The lid of a pool cleaner, which the owner opens to clear a blockage. Datum: middle of the wheel axis, x sideways, y rearward, z up, in mm.

- It closes on a chassis rim at z 5, x ±117, from y −105 to 84. The tyres begin at x ±120.
- Hinge: 4 mm pins at y 91, z 5, between lugs that leave x 108.4 to 113 free on each side. It opens 100° and stops there.
- Chassis parts rise to z 14 at the nose and z 16 round the axle. Drive shafts pass at y −75, up to z 9.
- A 38 mm hose spigot turns at y 2. The hose cuff needs room round it. The hose pulls with 40 N, which a collar round the spigot passes on to the lid from below, at z 69.5.
- Handle arms lie at z 79, outside x ±87.5, from y 3 back. They are screwed on from below at (±101, 14) and (±101, 38), and bring 80 N.
- Inside hang the turbine's hood, from (±40, 28) and (0, −55) at z 61.3, and a latch plate, from (±17, −89) at z 19.2.
- Trapped air must escape into the arms.
- Full sun, chlorine; 30,000 a year.

ASA keeps its colour in the sun, so the lid needs no paint. It is one moulding with a 2.5 mm wall. The polished cavity forms its outside, and all bosses stand inside.

The shoulders rise beside a lower crown, which gives the handle's arms a flat step at z 79 and leaves room beneath. Windows in the riser of each step pass the air back into the arms. Round the spigot is a recess 55 mm across, which leaves about 8 mm for the cuff's wall.

Two ears, 4 mm thick, drop between the chassis' lugs. Their bores are the only features that need side pins in the mould. Each ear has a heel that meets the chassis at 100°, so the lid stops by itself. The 80 N reach the chassis through these pins and the latch.

The rim is notched for the nose, axles and drive shafts. The facets and sunk panels in front are styling.

CAD program (build123d, mm):

```python
"""Cover."""

import math
from functools import cache
from build123d import *

WALL = 2.5
DRAFT = 0.6
PLAY = 0.25  # on the diameter of moulded running fits
PILOT_D = 2.8
CLEAR_D = 3.8
WELL_D = 7.4
BOSS_D = 7.4
HALF_W, SEAM_Z, SEAM_GAP, REAR_Y = 117, 5, 0.3, 84
COVER_ROWS = [
    (0, 108, 26, 30, 108.4, 105),
    (15, 104.7, 36.5, 41, 105.3, 102),
    (30, 99.8, 44, 58, 104.2, 100.5),
    (45, 93.5, 52, 71.5, 103, 99),
    (60, 87.7, 57, 81, 101.6, 97.6),
    (75, 84, 59, 86, 100.2, 97),
    (90, 82.5, 60, 87.5, 98.3, 96.6),
    (105, 81, 60, 87, 96.5, 95),
    (120, 80.5, 58, 85, 95, 93.5),
    (135, 81, 55, 79, 93.5, 92),
    (150, 82, 49, 68, 91, 90),
    (165, 84, 42, 54, 88.5, 88),
    (180, 86.5, 35, 41, 87.3, 87),
]
NOSE_Y, NOSE_LEAN = -104.8, 7
BROW_TIP, BROW_END, FACET_CORNER = (37, -100.7, 23.5), (113, -83, 58), (114, -100, 5)
BEVEL_FOOT_X, BEVEL_ANGLE = 59, 16  # the bevel from the nose down to each facet
FACET_DEPTH, LAMP_DEPTH, FACET_CHAMFER = 0.4, 1.1, 2
LAMP = [(58, 20.5), (99, 21), (108, 52), (52.5, 26)]  # x and z of the sunk panel under each brow
NOTCH_BASE, NOTCH_TOP, NOTCH_Z = 39.5, 28.5, 14
SPIGOT_Y, OPENING_R, OPENING_BLEND = 2, 27.5, 1.5
COLLAR_Z = 69.5
RECESS_HOLE_D = 39.8
TOP_SCREW_Y, TOP_SCREW_Z = -55, 68
HOOD_SCREWS = [(-40, 28), (40, 28)]
HINGE = (91, 5)
HINGE_R = 5.5
HINGE_PIN_D = 4
LUG_T = 4
LID_SWING = 100
HANDLE_Z = 79
HANDLE_TOP = 100
HANDLE_SEAM_Y = 3
HANDLE_EDGE_R = 3.5
HANDLE_INSIDE = [(58, 84, 8), (85, 53, 8)]
HANDLE_ROOT_X = 87.5
ARM_SCREWS = [(side * 101, y) for side in (-1, 1) for y in (14, 38)]
AIR_WAY_X = (93, 110)
AIR_WAY_TOP = 93
STUB_LUG_R = 16
STRIKER_Z, STRIKER_T, STRIKER_SCREWS = 17.7, 1.5, [(-17, -89), (17, -89)]
RETAINER_Z = 58.8
WHEEL_M = 1.5
PINION_TEETH = 11
RING_TEETH = 111
DRIVE_Y = -WHEEL_M * (RING_TEETH - PINION_TEETH) / 2
SIDES = (-1, 1)
SUBTRACT = Mode.SUBTRACT


def tan(angle):
    return math.tan(math.radians(angle))


def polar(radius, angle):
    return radius * math.cos(math.radians(angle)), radius * math.sin(math.radians(angle))


def level(z):
    return Plane.XY.offset(z)


def across(x):
    """The plane at x, with coordinates y and z."""
    return Plane.YZ.offset(x)


def facing(y):
    """The plane at y, with coordinates x and z; its normal points forward."""
    return Plane.XZ.offset(-y)


def both_sides(shape):
    return [shape, shape.mirror(Plane.YZ)]


def mirrored(corners):
    """A half outline on the +x side, completed by its mirror image."""
    return [*corners, *[(-x, *rest) for x, *rest in reversed(corners)]]


def rectangle(u0, u1, v0, v1, radius=0):
    return [(u0, v0, radius), (u1, v0, radius), (u1, v1, radius), (u0, v1, radius)]


def outline(corners, plane=Plane.XY, inset=0):
    """A sketch through corners (u, v) or (u, v, fillet radius), offset inward by inset."""
    points = [Vector(*corner[:2]) for corner in corners]
    hand = math.copysign(1, sum(a.cross(b).Z for a, b in zip(points, points[1:] + points[:1])))
    runs = []
    for before, point, after, corner in zip(points[-1:] + points, points, points[1:] + points[:1], corners):
        into, out = (point - before).normalized(), (after - point).normalized()
        point += Vector(0, 0, hand).cross(into + out) * inset / (1 + into.dot(out))
        if len(corner) < 3 or not corner[2]:
            runs.append([point])
            continue
        radius = max(corner[2] - math.copysign(1, hand * into.cross(out).Z) * inset, 0.3)
        half = math.radians(into.get_angle(out)) / 2
        reach = radius * math.tan(half)
        runs.append([point - into * reach, point + (out - into).normalized() * radius * (1 / math.cos(half) - 1), point + out * reach])
    edges = []
    for run, following in zip(runs, runs[1:] + runs[:1]):
        if len(run) == 3:
            edges.append(Edge.make_three_point_arc(*run))
        edges.append(Edge.make_line(run[-1], following[0]))
    return plane * Face(Wire(edges))


def ruled(*sketches):
    return Solid.make_loft([sketch.outer_wire() for sketch in sketches], ruled=True)


def drafted(corners, plane, height, draft=DRAFT, inset=0):
    """An outline extruded by height; it narrows on the way by draft, or widens if that is negative."""
    return ruled(outline(corners, plane, inset), outline(corners, plane.offset(height), inset + abs(height) * tan(draft)))


def drafted_both(corners, plane, height, draft=DRAFT):
    """An outline extruded by height to both sides of a parting plane."""
    ends = [outline(corners, plane.offset(side * height), height * tan(draft)) for side in SIDES]
    return ruled(ends[0], outline(corners, plane), ends[1])


def post(at, start, end, diameter, draft=DRAFT, plane=Plane.XY):
    """A round post along the plane's normal, of that diameter at start, narrowing toward end by draft."""
    radii = [diameter / 2, diameter / 2 - abs(end - start) * tan(draft)][:: 1 if end > start else -1]
    base = plane * Location((*at, min(start, end)))
    return base * (Solid.make_cone(*radii, abs(end - start)) if draft else Solid.make_cylinder(diameter / 2, abs(end - start)))


def pilot(at, mouth, floor):
    """A thread-forming screw's hole with its lead-in."""
    way = math.copysign(1, floor - mouth)
    radius = PILOT_D / 2 + 0.05
    side = [
        (0, mouth - way * 0.2), (radius + 0.55, mouth - way * 0.2), (radius, mouth + way * 0.6),
        (radius - abs(floor - mouth) * tan(DRAFT), floor), (0, floor),
    ]
    return Pos(*at) * lathed(side)


def lathed(corners):
    """An outline (radius, z) revolved about z."""
    return Solid.revolve(outline(corners, Plane.XZ), 360, Axis.Z)


def lug(corners, x0, x1, parting):
    """A plate of that outline in y and z, thickest at the parting height."""
    reach = 40
    slab = drafted_both(rectangle(x0, x1, -150, 150), level(parting), reach)
    return (drafted(corners, across(x0 - 1), x1 - x0 + 2, 0) & slab).solid()


def cover_section(row, wall):
    """The cover's outline in the plane through the axle at the row's angle."""
    angle, crown_r, valley_x, ridge_x, ridge_r, edge_r = row
    forward, up = polar(1, angle)

    def place(x, radius):
        return Vector(x, -forward * radius, up * radius)

    def side(radius):
        return HALF_W - wall - (up * radius - SEAM_Z) * tan(DRAFT)

    inner_r, flank = 12 - wall, ridge_x - valley_x
    half = [
        (side(inner_r), inner_r, 0), (side(edge_r), edge_r - wall, HANDLE_EDGE_R - wall / 2),
        (ridge_x, ridge_r - wall, min(1.2, flank / 4)), (valley_x, crown_r - wall, min(5, flank / 3)),
    ]
    corners = mirrored(half)
    points = [place(x, radius) for x, radius, _ in corners]
    edges, last = [], points[0]
    for before, point, after, (*_, blend) in zip(points, points[1:], points[2:], corners[1:]):
        start, end = (point + (neighbour - point).normalized() * blend for neighbour in (before, after))
        edges += [Edge.make_line(last, start), Edge.make_bezier(start, point, end)]
        last = end
    return Wire([*edges, Edge.make_line(last, points[-1]), Edge.make_line(points[-1], points[0])])


def beyond(plane, size=150):
    """A block on the side of the plane to which its normal points."""
    return plane * Pos(-size, -size) * Solid.make_box(2 * size, 2 * size, size)


def nose_plane(depth=0):
    return Plane((0, NOSE_Y, SEAM_Z), (1, 0, 0), (0, -1, tan(NOSE_LEAN))).offset(-depth)


def facet_plane(depth=0):
    tip, end, corner = Vector(BROW_TIP), Vector(BROW_END), Vector(FACET_CORNER)
    return Plane(tip, z_dir=(corner - tip).cross(end - tip)).offset(-FACET_DEPTH - depth)


def brow_cut(wall):
    """The wedge that leaves a flat facet below the left brow, and a bevel toward the nose."""
    tip, end = Vector(BROW_TIP), Vector(BROW_END)
    brow = Plane(tip, z_dir=(end - tip).cross(Vector(0, tan(2), 1))).offset(-wall)
    top, foot = Vector(tip.X, NOSE_Y + (tip.Z - SEAM_Z) * tan(NOSE_LEAN), tip.Z), Vector(BEVEL_FOOT_X, NOSE_Y, SEAM_Z)
    bevel = Plane(top, z_dir=nose_plane().z_dir.rotate(Axis(foot, top - foot), BEVEL_ANGLE)).offset(-wall)
    return (beyond(facet_plane(wall * 1.15)) & beyond(brow, 120) & beyond(bevel, 130)).solid()


def facet_chamfer():
    """The bevel along the left facet's outer edge."""
    face = facet_plane()
    edge = Axis((HALF_W - FACET_CHAMFER - 0.3, 0, NOTCH_Z), (0, 1, 0)).intersect(face)
    return beyond(Plane(edge, z_dir=face.z_dir + Vector(1, 0, 0)))


def lamp_cut():
    """The sunk panel in the left facet; its upper wall is the flattest, for draft."""
    face = facet_plane()

    def rim(depth):
        sketch = Pos(0, 0, -1.3 * depth) * outline(LAMP, facing(0), 2.45 * depth)
        return Face(Wire.make_polygon([Axis(tuple(corner), (0, 1, 0)).intersect(face.offset(-depth)) for corner in sketch.vertices()]))

    return ruled(rim(-0.8), rim(LAMP_DEPTH))


def handle_seat(wall):
    """The step in the left shoulder on which the handle's arm lies."""
    elbow_x, elbow_y, _ = HANDLE_INSIDE[-1]
    step = [
        (HANDLE_ROOT_X, HANDLE_SEAM_Y), (HALF_W + 10, HANDLE_SEAM_Y), (HALF_W + 10, REAR_Y), (elbow_x - 12, REAR_Y),
        (elbow_x - 12, elbow_y + 11), (elbow_x, elbow_y - 3),
    ]
    return drafted(step, level(HANDLE_Z - wall), 30, -DRAFT, -0.15 - wall)


@cache
def cover_form(wall):
    """The solid that the cover's outside, or with wall its inside, bounds."""
    with BuildPart() as form:
        add(Solid.make_loft([cover_section(row, wall) for row in COVER_ROWS]))
        add(beyond(nose_plane(wall)), mode=SUBTRACT)
        add(beyond(Plane((0, REAR_Y - wall, SEAM_Z), (1, 0, 0), (0, 1, tan(3)))), mode=SUBTRACT)
        for cutter in both_sides(brow_cut(wall)) + both_sides(handle_seat(wall)):
            add(cutter, mode=SUBTRACT)
        split(bisect_by=level(SEAM_Z + SEAM_GAP - wall / 2))
    return form.part


def air_ways(y0, y1, bottom):
    """The windows, between y0 and y1, by which air passes from the cover's shoulders into the handle's arms."""
    return both_sides(drafted(rectangle(*AIR_WAY_X, y0, y1), level(bottom), AIR_WAY_TOP - bottom, 1.5))


def cover_notches():
    """Openings from below: for the nose, the stub axles, the drive shafts and the air."""
    nose = mirrored([(NOTCH_BASE + SEAM_GAP, SEAM_Z), (NOTCH_TOP + SEAM_GAP / 2, NOTCH_Z + SEAM_GAP)])
    shaft = [(DRIVE_Y - 13, SEAM_Z), (DRIVE_Y - 11, 13, 5), (DRIVE_Y + 16, 13, 5), (DRIVE_Y + 18, SEAM_Z)]
    axle = [(-STUB_LUG_R - 3, SEAM_Z), (-STUB_LUG_R + 1, STUB_LUG_R + 1, 12), (STUB_LUG_R - 1, STUB_LUG_R + 1, 12), (STUB_LUG_R + 3, SEAM_Z)]
    sides = [cutter for corners in (shaft, axle) for cutter in both_sides(drafted(corners, across(HALF_W - 6), 10, 0))]
    air = air_ways(HANDLE_SEAM_Y - WALL - 2, HANDLE_SEAM_Y + 0.7, HANDLE_Z - WALL - 1)
    return [drafted(nose, facing(NOSE_Y + 8), 12, 0), *sides, *air]


def cover_openings():
    """Holes from above: the spigot's recess, the top screw's well and the handle's screw holes."""
    top = (0, TOP_SCREW_Y)
    well = post(top, TOP_SCREW_Z, HANDLE_Z, WELL_D, -1) + post(top, RETAINER_Z + WALL, TOP_SCREW_Z, CLEAR_D, -1)
    recess = post(
        (0, SPIGOT_Y), COLLAR_Z + WALL, HANDLE_TOP, 2 * OPENING_R - 0.5, -1.5,
    ) + post((0, SPIGOT_Y), COLLAR_Z, COLLAR_Z + WALL, RECESS_HOLE_D, -1.5)
    return [recess, well, *[post(at, HANDLE_Z - WALL, HANDLE_Z + 1, CLEAR_D, -1) for at in ARM_SCREWS]]


def hinge_ear():
    """The cover's left hinge ear; its heel meets the chassis when the cover is open."""
    y, z = HINGE
    heel_r, heel_round = 9, 1.5
    heel = polar(heel_r, LID_SWING - 90 - math.degrees(math.asin((y - REAR_Y - heel_round) / heel_r)))
    corners = [
        (REAR_Y - 2, z + 14), (REAR_Y - 2, z + 0.5), (y - HINGE_R, z + 0.5), (y - HINGE_R + 0.6, z - HINGE_R, 4),
        (y + heel[0] + 2.4, z + heel[1] - 1.6, heel_round), (y + HINGE_R + 0.5, z + 4, 5),
    ]
    return lug(corners, HALF_W - 2 * LUG_T - 0.3, HALF_W - LUG_T - 0.3, SEAM_Z + SEAM_GAP)


def hinge_bore(diameter):
    return post(HINGE, HALF_W - 3 * LUG_T - 1, HALF_W + 1, diameter, 0, Plane.YZ)


def on_opening(edge):
    """Whether an edge is part of the mouth of the spigot's recess."""
    points = [edge @ share for share in (0.1, 0.5, 0.9)]
    return all(point.Z > COLLAR_Z + 2 * WALL and abs(math.hypot(point.X, point.Y - SPIGOT_Y) - OPENING_R) < 0.5 for point in points)


@cache
def make_cover():
    with BuildPart() as room:
        add(cover_form(WALL))
        add(post((0, SPIGOT_Y), COLLAR_Z, HANDLE_TOP, 2 * OPENING_R + 4, -1.5), mode=SUBTRACT)
        add(post((0, TOP_SCREW_Y), RETAINER_Z + WALL, HANDLE_TOP, WELL_D + 3.6, -1), mode=SUBTRACT)
        add([post(at, RETAINER_Z + WALL, HANDLE_TOP, BOSS_D, -1) for at in HOOD_SCREWS], mode=SUBTRACT)
        add([post(at, STRIKER_Z + STRIKER_T, HANDLE_Z, BOSS_D - 0.3, -DRAFT) for at in STRIKER_SCREWS], mode=SUBTRACT)
    with BuildPart() as cover:
        add(cover_form(0))
        add(both_sides(lamp_cut()) + both_sides(facet_chamfer()), mode=SUBTRACT)
        add(both_sides(hinge_ear()))
        add(room.part, mode=SUBTRACT)
        add(cover_notches() + cover_openings() + both_sides(hinge_bore(HINGE_PIN_D + PLAY)), mode=SUBTRACT)
        add([pilot(at, RETAINER_Z + WALL, COLLAR_Z + 4) for at in HOOD_SCREWS], mode=SUBTRACT)
        add([pilot(at, STRIKER_Z + STRIKER_T, 41) for at in STRIKER_SCREWS], mode=SUBTRACT)
        fillet([edge for edge in cover.edges() if on_opening(edge)], OPENING_BLEND)
    return cover.part


result = make_cover()
```
